Wet sand thrown up by a steered front wheel would soon wear out the shaft seal above it. Design a shield that turns with the wheel.

Heights are from the top of the wheel's arm; radii are from the steering axis. The shield is clamped between the arm and a steel shaft flange, 44 mm across, whose underside is at 3 mm. Four M4 screws pass at radius 16, at 45° to the arm, and a cable plug 9.5 mm across passes along the axis. The seal sits in the end of a fixed boss, 38 mm across, that comes down to 15 mm. A moving plate passes over the shield at 22 mm, so stay below it. To the sides, 50 mm of radius is free. The machine's inner side is at 90°.

The wheel steers 90° each way. The shield carries a 150 N bump through its clamped floor. We use 1,000 a year.

The shield is a cup whose rim overlaps the boss. The boss ends at 15 mm and the rim rises to 19, so spray has no straight way to the seal, and 3 mm stay free under the moving plate. The rim's inside radius is about 34 mm, well clear of the boss, so grit can't jam between them as the wheel steers.

An open cup collects water, so three slots, about 7 mm wide, cut through the foot of its wall at 40, 90 and 140°. They face inward, away from the outer side of the wheel.

The floor is 3 mm thick and lies in the wheel's load path. I mould it in glass-filled nylon, which creeps less under the screws than an unfilled plastic. It has four 4.5 mm holes and an 18 mm one for the plug. The wall flares outward as it rises, so the cup leaves its core freely, and pins in the cavity form the slots.

The part in OpenSCAD (millimetres):

```openscad
// Swivel cup. The flared neck that shields the swivel's seal from what the tyre throws; what falls into it runs out through its slots.
//
// The top of the wheel's arm, from which the brief measures heights, is at z = 121 here.

$fn = 180;

WALL = 3;
CORNER_R = WALL / 2;
SHELF_Z = 121;
SWIVEL_HOLE_R = 16;
CUP_R0 = 29;
CUP_R1 = 40;
CUP_Z1 = 140;
CUP_DRAINS = [40, 90, 140];
SWIVEL_Z0 = SHELF_Z + WALL;
eps = 0.1;

function unit(v) = v / norm(v);

// The arc of radius r that rounds the corner at p, between its neighbours a and b
function bend(a, p, b, r, steps = 12) =
    let (
        u = unit(a - p),
        v = unit(b - p),
        half = acos(u * v) / 2,
        centre = p + unit(u + v) * r / sin(half),
        start = p + u * r / tan(half) - centre,
        from = atan2(start.y, start.x),
        turn = sign(cross(p - a, b - p)) * (180 - 2 * half)
    )
    [for (k = [0 : steps]) centre + r * [cos(from + turn * k / steps), sin(from + turn * k / steps)]];

// (radius, z), with the corners at the foot rounded
module section() {
    foot_out = [CUP_R0, SHELF_Z];
    side_out = [CUP_R0 + 1.5, SHELF_Z + 6];
    side_in = [CUP_R0 - 1.2, SHELF_Z + 8];
    foot_in = [CUP_R0 - 2.4, SWIVEL_Z0];

    polygon([
        [9, SHELF_Z],
        each bend([9, SHELF_Z], foot_out, side_out, 1.5),
        side_out,
        [CUP_R0 + 3, SHELF_Z + 6.5],
        [CUP_R0 + 5, SHELF_Z + 11],
        [CUP_R1, CUP_Z1 - 3.5],
        [CUP_R1, CUP_Z1 - 1.5],
        [CUP_R1 - 3.2, CUP_Z1 - 1.5],
        [CUP_R1 - 3.4, CUP_Z1],
        [CUP_R1 - 5.6, CUP_Z1],
        [CUP_R1 - 6, CUP_Z1 - 3.6],
        [CUP_R0 + 2.5, SHELF_Z + 13],
        side_in,
        each bend(side_in, foot_in, [9, SWIVEL_Z0], CORNER_R),
        [9, SWIVEL_Z0]
    ]);
}

// A block on z = 0 whose four sides lean in by draft
module tapered(size, height, draft) {
    inset = height * tan(draft);
    linear_extrude(height, scale = [1 - 2 * inset / size.x, 1 - 2 * inset / size.y])
        square(size, center = true);
}

// Slots at the foot of the cup's inner side
module cup_drains() {
    for (angle = CUP_DRAINS)
        rotate([0, 0, angle])
            translate([CUP_R0 + 0.5, 0, SHELF_Z - 1])
                tapered([11, 7], 6.5, draft = 3);
}

module swivel_holes() {
    for (angle = [45 : 90 : 315])
        rotate([0, 0, angle])
            translate([SWIVEL_HOLE_R, 0, SHELF_Z - eps])
                cylinder(r = 2.25, h = WALL + 2 * eps);
}

module cup() {
    difference() {
        rotate_extrude() section();
        swivel_holes();
        cup_drains();
    }
}

cup();
```
